Eight a year are needed of the piece that shuts a ball bushing into its plastic sleeve, on the lift of a beach robot.

Datum: the guide shaft's axis at the sleeve's mouth.
- Shaft 12 mm, sliding through. Sleeve 30 mm outside; bushing and rubber wiper 21 mm outside, the wiper flush with the mouth.
- A boss beside the sleeve, level with its mouth, is 26 wide and reaches 24 from the axis. It has holes for two 2.9 mm tapping screws at 19 from the axis, 8 to each side. Their heads are 2.4 high.
- Only 4.5 mm is free beyond the mouth when the lift is at its end.
- If the press fit lets go, the bushing pushes out with up to 40 N.
- Salt water and sand.

Little height is free, so the retainer is a flat plate held at one side only. With 1.5 mm of plate and 2.4 mm of screw head, 0.6 mm remains.

The outline follows what lies under it: a 30 mm disc over the sleeve and a 26 mm wide ear over the boss. A 16 mm hole clears the shaft by 2 mm all round, yet overlaps the 21 mm wiper and bushing by 2.5 mm. Two 3.2 mm holes take the screws.

The plate works as a short cantilever. 40 N at 19 mm is 0.76 N m, and the 19.6 x 1.5 mm of section left beside the screw holes bends to 760 / 7.35 = 103 MPa. Stainless 316 yields at about 205 MPa and stands salt water without a coating. A laser cuts the whole shape, and tumbling takes off the burrs that could cut the wiper.

The model, in OpenSCAD:

```openscad
// Retainer.

$fn = 96;

shaft_d = 12;
// a plate at each end of a sleeve shuts bushing and wiper in; from the guide shaft's axis
retainer_t = 1.5;
retainer_ear = [24, 26];
retainer_screws = [[19, -8], [19, 8]];
sleeve_d = 30;

module rounded_rectangle(size, r) {
    offset(r = r) offset(delta = -r) square(size);
}

module plate() {
    linear_extrude(retainer_t)
        difference() {
            union() {
                circle(d = sleeve_d);
                translate([0, -retainer_ear[1] / 2])
                    rounded_rectangle(retainer_ear, 4);
            }
            circle(shaft_d / 2 + 2);
            for (p = retainer_screws)
                translate(p) circle(d = 3.2);
        }
}

plate();
```
